This is the visible base of a bedside wall lamp. It hides the wiring and holds the arm and the pull switch. Depths are from the wall, positions from the base's centre.
- Behind it lies a steel disc, 96 across and 1.5 thick, with M4 studs 32 left and right, ending at 35. Their nuts need 5 of thread and have feet 9.5 across.
- The arm enters at the centre through a collar with a knurled spigot, 12.05 across and 6.9 long. A 30 washer pulls up from behind and should squeeze the base by 0.1 before it meets the spigot.
- The switch hangs its chain 15 from the wall. Its case is 24 wide, 14 deep and 26 tall; its M8 neck is 13 long and needs 4 or more for an 11 mm nut.
- Terminals and their studs stand up to 18 deep.
- The arm tips it with 4.3 N m.
- At most 120 across, warm to look at and touch. Dry room; 2,000 a year.

Walnut gives the warmth, and routing it from planed board needs no die. The plate is 105 across and 30 thick, so the studs stand 5 proud for their nuts.

A pocket 23 deep leaves a front of 7, which is 0.1 more than the spigot. The pocket is 90 across, with 7.5 of wood round it. A rebate, 97 across and 1.5 deep, takes the steel disc and leaves a 4 mm rim to hide it.

Bosses 14 wide are left round the studs and rest on the disc, so the nuts clamp solid wood instead of bending the front. The pocket's corners beside them have a 6.5 radius for the cutter.

At the bottom the pocket ends in a flat, 43.5 below centre, where the switch's foot bears. With a 0.5 deep spot face outside, 8.5 of wood remains and 4.5 of the neck comes through for its nut.

The model, in FreeCAD:

```python
"""Wall plate."""

import FreeCAD as App
import Part
from FreeCAD import Vector

PLATE_D, PLATE_T, PLATE_EDGE = 105, 30, 1
POCKET_D, POCKET_DEPTH, SWITCH_SEAT = 90, 23, 43.5
REBATE_D, ARM_HOLE, STUD_HOLE, NECK_HOLE = 97, 12, 5, 8.2
BOSS_W, POCKET_CORNER = 14, 6.5  # wood left round the studs, so that the nuts clamp solid
SPOT_D, SPOT_DEPTH = 12, 0.5  # seat of the switch nut
STUD_PITCH, CHAIN_OUT = 64, 15
STUDS = [(-STUD_PITCH / 2, 0), (STUD_PITCH / 2, 0)]
BRACKET_T = 1.5

stud_x, boss_r = STUD_PITCH / 2, BOSS_W / 2
boss_end = Part.Arc(
    Vector(stud_x, boss_r, 0), Vector(stud_x - boss_r, 0, 0), Vector(stud_x, -boss_r, 0)
).toShape()
boss_sides = Part.makePolygon([
    Vector(stud_x, -boss_r, 0),
    Vector(PLATE_D / 2, -boss_r, 0),
    Vector(PLATE_D / 2, boss_r, 0),
    Vector(stud_x, boss_r, 0),
])
boss = Part.Face(Part.Wire([boss_end] + boss_sides.Edges)).extrude(Vector(0, 0, POCKET_DEPTH))

pocket = Part.makeCylinder(POCKET_D / 2, POCKET_DEPTH)
pocket = pocket.cut(boss).cut(boss.rotated(Vector(0, 0, 0), Vector(0, 0, 1), 180))
corners = [
    e
    for e in pocket.Edges
    if e.BoundBox.ZLength > POCKET_DEPTH / 2
    and abs(e.CenterOfMass.x) > STUD_PITCH / 2 + 1
    and abs(e.CenterOfMass.y) > 1
]
pocket = pocket.makeFillet(POCKET_CORNER, corners)
pocket = pocket.common(
    Part.makeBox(POCKET_D, POCKET_D, POCKET_DEPTH, Vector(-POCKET_D / 2, -SWITCH_SEAT, 0))
)

plate = Part.makeCylinder(PLATE_D / 2, PLATE_T)
rim = [e for e in plate.Edges if e.BoundBox.ZMin > PLATE_T / 2]
plate = plate.makeFillet(PLATE_EDGE, rim)
plate = plate.cut(pocket)
plate = plate.cut(Part.makeCylinder(REBATE_D / 2, BRACKET_T))
plate = plate.cut(Part.makeCylinder(ARM_HOLE / 2, PLATE_T))
for x, y in STUDS:
    plate = plate.cut(Part.makeCylinder(STUD_HOLE / 2, PLATE_T, Vector(x, y, 0)))

chain_exit = Vector(0, -PLATE_D / 2, CHAIN_OUT)
plate = plate.cut(Part.makeCylinder(NECK_HOLE / 2, PLATE_D / 4, chain_exit, Vector(0, 1, 0)))
plate = plate.cut(Part.makeCylinder(SPOT_D / 2, SPOT_DEPTH, chain_exit, Vector(0, 1, 0)))

result = plate.removeSplitter()
Part.show(result)
```
